We need a dry housing for a compass in one place and a rate gyro in another, 40 a year in all. It works at 300 m in sea water, 3 MPa outside, and must not disturb the compass.

The sensor module is just under 44 mm across and 60 mm long, and is glued in. Take the mounting face as zero. There the housing sits on a 5 mm bracket with two M4 screws 35 mm apart, and an M10x1 connector with a face seal enters on the axis.

The far end is closed by a screwed cap, whose face lands at 106 mm. Its M48x1.5 thread reaches from 3 to 11 mm inside that face. Its O-ring, 2 mm thick in a 44 mm bore, sits 18 to 20.8 mm inside. A zinc button with a 4 mm long M4 stud must screw into bare metal.

Aluminium 6061 is non-magnetic, so the compass can live in it. The body is turned from bar, tapped, and hard anodised against the sea.

With a 44 mm bore and 56 mm outside, the wall is 6 mm. Shallow grooves outside leave 5 mm, where 3 MPa gives 3 × 56 / 10 = 17 MPa. The wall is thinner still at the cap's thread, but that lies outside the O-ring and sees the sea on both sides.

The closed end is 12 mm thick because of what screws into it, not for strength. The M4 holes end 1.7 mm short of the dry room. The zinc's thread enters from the side, 8.5 mm up, in a spot face that gives the button a flat, bare seat.

Below the cap's thread the bore opens to 46.5 mm and narrows over a gentle ramp, so the O-ring slides in without being cut.

The model, in CadQuery:

```python
"""Instrument pod."""

import cadquery as cq

pitch_of = {2: 0.4, 3: 0.5, 4: 0.7, 5: 0.8, 6: 1, 8: 1.25, 10: 1.5, 12: 1.75}
lead_slope = 2.75
small_port = 10
small_button, small_button_sunk, small_button_land = (12, 4, 4), 1.5, 3.5  # diameter, thread, stud
bottle_d = 56
bottle_length = 106
bottle_bore = 44
bottle_floor = 12
bottle_thread = 48
bottle_grooves = (8, 18, 28)
bottle_lead = 1.25
lamp_screw_pitch = 35


def groove(d, root, start, end):
    """The four corners of a groove in a half section."""
    return (d, start), (root, start), (root, end), (d, end)


def ramp(bore, mouth, inward, lead):
    """The two corners of the lead-in for an O-ring, from a bore's mouth inward."""
    return (bore + 2 * lead, mouth), (bore, mouth + inward * lead * lead_slope)


def tapped(places, d, depth):
    """Blind threads, with the tap drill three pitches deeper."""
    thread = places.circle(d / 2).extrude(depth)
    drill = places.circle(round(d - pitch_of[d], 1) / 2).extrude(depth + 3 * pitch_of[d])
    return thread.union(drill)


thread_end, bore_z = bottle_length - 10, bottle_length - 14
grooves = [corner for z in bottle_grooves for corner in groove(bottle_d, bottle_d - 2, z, z + 4)]

# Half section from (diameter, z) corners
corners = [
    (small_port, 0),
    (bottle_d - 2 * 2, 0),
    (bottle_d, 2),
    *grooves,
    (bottle_d, bottle_length),
    (bottle_thread, bottle_length),
    (bottle_thread, thread_end),
    (bottle_thread + 0.6, thread_end),
    (bottle_thread + 0.6, bore_z),
    *ramp(bottle_bore, bore_z, -1, bottle_lead),
    (bottle_bore, bottle_floor),
    (small_port, bottle_floor),
]
body = (
    cq.Workplane("XZ")
    .polyline([(d / 2, z) for d, z in corners])
    .close()
    .revolve(360, (0, 0, 0), (0, 1, 0))
)

# Lamp screws, from below
lamp_screws = cq.Workplane("XY").pushPoints([(lamp_screw_pitch / 2, 0), (-lamp_screw_pitch / 2, 0)])
body = body.cut(tapped(lamp_screws, 4, 8.2))

# The thread of a button anode, in a spot face where the wall is round
button_d, stud, stud_length = small_button
button_z = bottle_floor - small_button_land
spot_face = (
    cq.Workplane("XZ", origin=(0, bottle_d / 2, button_z))
    .circle((button_d + 2) / 2)
    .extrude(small_button_sunk)
)
button_seat = cq.Workplane("XZ", origin=(0, bottle_d / 2 - small_button_sunk, button_z))
body = body.cut(spot_face).cut(tapped(button_seat, stud, stud_length + 1))

result = body
```
